Between the covers of a robot's shoulder and elbow, 263 mm of its 104 mm arm tube is still bare. A sleeve in two halves has to close that length against rain and come off without taking the arm apart. Both neighbouring covers end at 116 mm across. Two rubber straps, 16 mm wide, go round the sleeve 12 and 251 mm from its shoulder end and carry two 6 mm cables; they are made for a 116 mm diameter. Nothing moves between sleeve and tube. Forty halves are needed a year.

The tube can't be threaded through a closed sleeve once the arm is built, so the sleeve splits lengthwise. The section is round, which makes both halves the same piece: one pattern, turned half a turn for the second side. It is 1 mm fabric, cut and sewn.

Leaving out the flaps, both ends are 116 mm across, to match the covers. That diameter holds from 2 to about 24 mm from each end, so each 16 mm strap lies on an even band. Further in, the sleeve swells through 120 mm at 48 mm from each end to 121.5 mm at about 69 mm, and eases to 118 mm in the middle. The swelling stands nearly 3 mm above the bands, but it is limp cloth over air and can't by itself stop the straps creeping inward.

At the ends the cloth's inside lies 5 mm off the tube. Over an empty gap, a strap would press the cloth down to 106 mm across, be 10 mm too wide, and slide. So each half has a strip of closed-cell foam, 5 mm thick and 24 mm wide, sewn inside each end. It lies 3 to 27 mm from the end and backs the strap's whole width, which takes up 4 to 20 mm.

Halves that only met edge to edge and butted on the covers would have nothing to hold them or to keep rain out. So each half has a flap with hook-and-loop tape along one long edge and at both ends, and each flap reaches 25 mm. The long flap laps over the other half, and the one at the shoulder end over the shoulder's cover, widening with it. The arm works with this tube nearly upright and the elbow on top, so the flap at the elbow end goes under the elbow's cover, or it would catch the rain that runs down. The sleeve steps in there, to fit inside the cover.

The long flap has no tape under the straps, where it would make a lump; the straps hold the flap there themselves. The two laps add less than 2 mm to a strap's 364 mm round the sleeve, which the rubber takes. Each half has the matching tape beside its other long edge. The designers of the covers are asked to sew on theirs, 20 mm wide: round the outside of the shoulder cover's edge, and round the inside of the elbow cover's.

CAD program (build123d, mm):

```python
"""Upper arm sleeve, one half. z runs along the tube from the shoulder joint's axis; the shoulder's cover ends at z = 200 and the elbow's at z = 463, and the sleeve's flaps run on past both."""

from types import SimpleNamespace
from build123d import *

UPPER_ARM = 613
BEARING_W = 7
WIDE_SLIDE = 0.1
END_PLATE_T = 8.5
DISC_GAP = 1
DISC_T = 2
WASHER_T = 1.5
SPRING_T = 0.5
SPRING_RISE = 0.2
RING_LIFT = 12
RING_T = 4
BOARD_T = 1.6
BOARD_LIFT = 18
PLATE_LIFT = 8


def joint_size(**given):
    """One size of joint: the given sizes, and the heights of its stack."""
    s = SimpleNamespace(**given)
    s.r = s.barrel / 2
    s.case_z = s.hub + s.unit_l
    s.ring_z = s.hub + s.spline_w + 0.5
    s.seat_z = s.case_z + s.case_flange
    s.bearing_z = s.case_z + 1.5
    s.stator_z = s.bearing_z + BEARING_W + 1
    s.stack_z = s.stator_z + s.turns
    s.plate_z = s.stack_z + s.stack + s.turns + 0.5
    s.rear_z = s.plate_z + END_PLATE_T
    s.clutch_z = s.rear_z + DISC_GAP
    s.disc_z = s.clutch_z + WASHER_T
    s.spring_z = s.disc_z + DISC_T + WASHER_T
    s.clip_z = s.spring_z + s.springs * SPRING_T + SPRING_RISE
    s.track_z = s.rear_z + RING_LIFT
    s.shaft_end = s.track_z + RING_T
    s.board_z = s.rear_z + BOARD_LIFT
    s.retainer_z = s.board_z + BOARD_T + PLATE_LIFT
    s.rim_z = s.axis + s.r
    s.top_z = s.rim_z + s.lid
    s.unit_r = (s.unit_d - WIDE_SLIDE) / 2
    s.spigot_r = (s.mouth - WIDE_SLIDE) / 2
    s.case_pcd = (s.case_d + s.stator_d) / 2
    s.brim_r = s.spline_d / 2 + 1
    s.rows = (s.spigot / 2,)
    return s


LARGE = joint_size(name="Size 32", gear=32, barrel=152, wall=6, axis=83, front=8, lid=22, neck=146, mouth=132, spigot=16, radial=6, radial_l=16,
                   plate=6, hub=13, seal_d=120, seal_w=8, spline_d=110, spline_w=14, flex_d=81, unit_d=142, unit_l=42, brim=3.5,
                   screw=5, out_pcd=100, out_l=25, fix_pcd=132, fix_l=45, case_flange=8, ring=18, ring_d=120,
                   case_d=110, stator_d=94, gap_d=59, rotor_bore=45, stack=36, turns=5, torque=4.4, reducer_g=2970, motor_g=1150, lead=2.2, lead_r=38, bush=7, springs=6)
MEDIUM = joint_size(name="Size 25", gear=25, barrel=120, wall=5, axis=67, front=7, lid=22, neck=116, mouth=100, spigot=14, radial=5, radial_l=16,
                    plate=5, hub=10, seal_d=90, seal_w=6, spline_d=85, spline_w=10, flex_d=63, unit_d=110, unit_l=33.5, brim=3,
                    screw=4, out_pcd=77, out_l=18, fix_pcd=102, fix_l=35, case_flange=5, ring=15, ring_d=93,
                    case_d=90, stator_d=76, gap_d=47, rotor_bore=36, stack=26, turns=4, torque=2.1, reducer_g=1310, motor_g=620, lead=2.2, lead_r=31, bush=7, springs=3)
CLOTH, HEM = 1, 5  # at each joint the housing's hood runs on so far under, or over, the next section
LAYER, LAP, RAMP = 1.1, 25, 2  # from one layer of cloth to the next; reach of the flaps; length of the step to each end flap
COVER_RISE = 2.5  # the shoulder's cover has grown so much in radius at the flap's edge
UPPER_TUBE_D, FOAM_W = 104, 24
SHOULDER_HOOD = (LARGE.r, 6, -HEM, LARGE.top_z + 3, 20, LARGE.axis, ((0, 79, 77), (75, 77, 76), (135, 66, 65), (170, 61, 60), (200, 58, 58)))
ELBOW_HOOD = (MEDIUM.r, 12, -HEM, MEDIUM.top_z + 3, 30, MEDIUM.axis, ((0, 68, 62), (85, 65, 61), (120, 61, 60), (150, 58, 58)))


def outline(points, plane=Plane.XY):
    """A closed sketch; a third number in a point chamfers that corner."""
    path = []
    for before, point, after in zip([points[-1], *points], points, [*points[1:], points[0]]):
        here = Vector(*point[:2])
        path += [here + (Vector(*p[:2]) - here).normalized() * point[2] for p in (before, after)] if len(point) > 2 else [here]
    with BuildSketch(plane) as sketch:
        Polygon(*[(p.X, p.Y) for p in path], align=None)
    return sketch.sketch


def turn(points, mode=Mode.ADD):
    """Revolves a half section (radius, z) about z."""
    revolve(outline(points, Plane.XZ), Axis.Z, mode=mode)


def ring(bore, outside, z0, z1, mode=Mode.ADD):
    turn([(bore / 2, z0), (outside / 2, z0), (outside / 2, z1), (bore / 2, z1)], mode)


def block(x0, x1, y0, y1, z0, z1, mode=Mode.ADD):
    with Locations(((x0 + x1) / 2, (y0 + y1) / 2, (z0 + z1) / 2)):
        Box(abs(x1 - x0), abs(y1 - y0), abs(z1 - z0), mode=mode)


def sleeve_rows(first, second, length):
    """Radius and z along the sleeve between two hoods: gathered at both ends, full in the middle."""
    r, end = first[-1][-1][1], length - second[-1][-1][0]
    start = first[-1][-1][0]
    return ((r, start + RAMP), (r, start + 24), (r + 2, start + 48), (r + 1, (start + end) / 2), (r + 2, end - 48), (r, end - 24), (r, end - RAMP))


UPPER_SLEEVE = sleeve_rows(SHOULDER_HOOD, ELBOW_HOOD, UPPER_ARM)


def sleeve_body(rows, inset, past=0):
    """The sleeve's outside (inset 0), or a surface so far within it, with the end flaps: over the shoulder's cover and under the elbow's."""
    side = [(r - inset, z) for r, z in rows]
    over, under = side[0][0] + LAYER, side[-1][0] - 2 * LAYER  # under the elbow's cover there is room for the long flap too
    start, end = side[0][1] - RAMP, side[-1][1] + RAMP
    with BuildPart() as part:
        with BuildSketch(Plane.XZ):
            with BuildLine():
                Spline(*side, tangents=((0, 1), (0, 1)))
                Polyline(side[-1], (under, end), (under, end + LAP), (0, end + LAP), (0, start - LAP), (over + COVER_RISE, start - LAP), (over, start), side[0])
            make_face()
        revolve(axis=Axis.Z)
        if past:
            ring(0, 2 * (over + COVER_RISE), start - LAP - past, start - LAP)
            ring(0, 2 * under, end + LAP, end + LAP + past)
    return part.part


def edge_layer(rows, inset, y0, y1):
    """A strip of cloth along the half's long edge at -x."""
    with BuildPart() as part:
        add(sleeve_body(rows, inset))
        add(sleeve_body(rows, inset + CLOTH, 5), mode=Mode.SUBTRACT)
        block(-400, 0, y0, y1, -700, 700, Mode.INTERSECT)
    return part.part


rows = UPPER_SLEEVE

with BuildPart() as part:
    add(sleeve_body(rows, 0))
    add(sleeve_body(rows, CLOTH, 5), mode=Mode.SUBTRACT)
    for z in (rows[0][1] + 1, rows[-1][1] - 1 - FOAM_W):
        ring(UPPER_TUBE_D, 2 * rows[0][0] - CLOTH, z, z + FOAM_W)  # foam under a strap, drawn halfway into the cloth that it is sewn to
    block(-400, 400, 0, 400, -700, 700, Mode.INTERSECT)
    add(edge_layer(rows, -LAYER / 2, 2, 6))  # the long flap's seam, sunk into both layers
    add(edge_layer(rows, -LAYER, -LAP, 8))  # the long flap, which laps over the other half; the tape is left off

result = part.part
```
